- A thin push rod moves a tilting board. This piece joins the rod's end to a ball stud.
- Datum: the ball's centre, with the rod along x and the upright stud below.
- Ball: 10 mm, on a neck of 4 mm. The stud's hexagon begins 10 mm below the centre.
- Rod: 3 mm wire, threaded M3 for 10 mm, its end 11 mm from the centre.
- Motion: the stud's foot leans up to 50 degrees away from the rod, and up to 32 toward it, where the board's furthest tilt sets the two balls of a 157 mm rod 82 mm out of line. On one rod of the three it also leans sideways, toward -y: about 16 degrees with the board square, and 25 where it leans 50 away.
- Load: 100 N along the rod, both ways, in short blows. The joint must not lift off its ball.
- It has to go on without force, after the stud is in place.
- Indoors, no lubrication. Six a year.

A 50 degree lean rules out a cup that grips well below the ball's middle, and a snap fit would need force. So the cup is closed on top, open below, and slips over the ball with 0.1 mm of play all round. A 1.5 mm steel pin then crosses under the ball, overlapping it by 1.15 mm, and is bonded in a 1.6 mm hole.

I print it in tough resin: six small pieces with a hollow sphere and crossing holes suit no cutter. The cup is 18 mm outside, which leaves walls of 3.9 mm. The upper half of the ball alone offers 39 mm2 to the rod's 100 N, about 2.5 MPa.

A notch runs through both ends of the skirt for the leaning neck. It is set off toward -y for the sideways lean, which also leaves 1 mm of wall beside the pin's hole. At the rod's end the shank stands in the notch: the stud's hexagon, 8 mm across flats, meets it at a lean of 42 degrees, 10 more than the board's tilt asks there.

On the rod that leans sideways, the notch as drawn is too small. Its top clears the neck up to 50.6 degrees from upright, but 50 away and 25 sideways make 54 (cos 50 x cos 25 = 0.58), so the neck would jam. In that rod's other socket the stud then leans 19 degrees toward the rod and 25 sideways, and the notch's edge on the -y side stands 0.2 mm in the neck's way. Before any are printed, the notch must start 1 mm below the ball's middle instead of 1.6, which clears 56 degrees, and reach 5 mm toward -y instead of 4.4. The upper half of the cup, which takes the rod's load, stays whole.

The shank is 8.5 mm thick and bored 4.2 mm for a bonded M3 brass insert, since a thread in resin would wear when the rod is adjusted.

The model, in build123d:

```python
"""Socket. Rod end: a closed cup that slips over the ball from +z and is kept on by a pin; the rod screws into an insert along x."""

from build123d import *

LEAD_IN = 0.5
INSERT_HOLE = 4.2
BALL_D = 10
SOCKET_D, SOCKET_SHANK, SOCKET_REACH, SOCKET_SKIRT = 18, 8.5, 19, 5.6
SOCKET_PLAY = 0.1
SOCKET_BORE = 9
SOCKET_NOTCH, SOCKET_NOTCH_TOP = (-4.4, 2.8), -1.6
KEEPER_HOLE = 1.6
KEEPER_AT = (4.6, -3.55)


def outline(*corners, mode=Mode.ADD):
    """A polygon through the corners, in either order."""
    area = sum(a[0] * b[1] - b[0] * a[1] for a, b in zip(corners, corners[1:] + corners[:1]))
    return Polygon(*(corners if area > 0 else corners[::-1]), align=None, mode=mode)


def between(x0, x1, y0, y1, mode=Mode.ADD):
    return outline((x0, y0), (x1, y0), (x1, y1), (x0, y1), mode=mode)


room = BALL_D / 2 + SOCKET_PLAY
with BuildPart() as socket:
    Sphere(SOCKET_D / 2, rotation=(0, 0, 180))
    split(bisect_by=Plane.XY.offset(-SOCKET_SKIRT))
    with BuildSketch(Plane.XZ):
        with BuildLine():
            RadiusArc((0, room), (room, 0), room)
            Polyline((room, 0), (room, LEAD_IN - SOCKET_SKIRT), (room + LEAD_IN, -SOCKET_SKIRT), (0, -SOCKET_SKIRT), (0, room))
        make_face()
    revolve(axis=Axis.Z, mode=Mode.SUBTRACT)
    with BuildSketch(Plane.YZ) as notch:  # the stud's neck leans 50 deg in it, away from the rod
        between(*SOCKET_NOTCH, -SOCKET_D, SOCKET_NOTCH_TOP)
        fillet(notch.vertices(), 1)
        with Locations(KEEPER_AT):
            Circle(KEEPER_HOLE / 2)
    extrude(amount=SOCKET_D, both=True, mode=Mode.SUBTRACT)
    with BuildSketch(Plane.YZ.offset(SOCKET_REACH)):
        Circle(SOCKET_SHANK / 2)
    extrude(amount=room + 2 - SOCKET_REACH)
    chamfer(socket.faces().sort_by(Axis.X)[-1].edges(), LEAD_IN)
    with Locations(Plane.YZ.offset(SOCKET_REACH)):
        Hole(INSERT_HOLE / 2, SOCKET_BORE)

result = socket.part
```
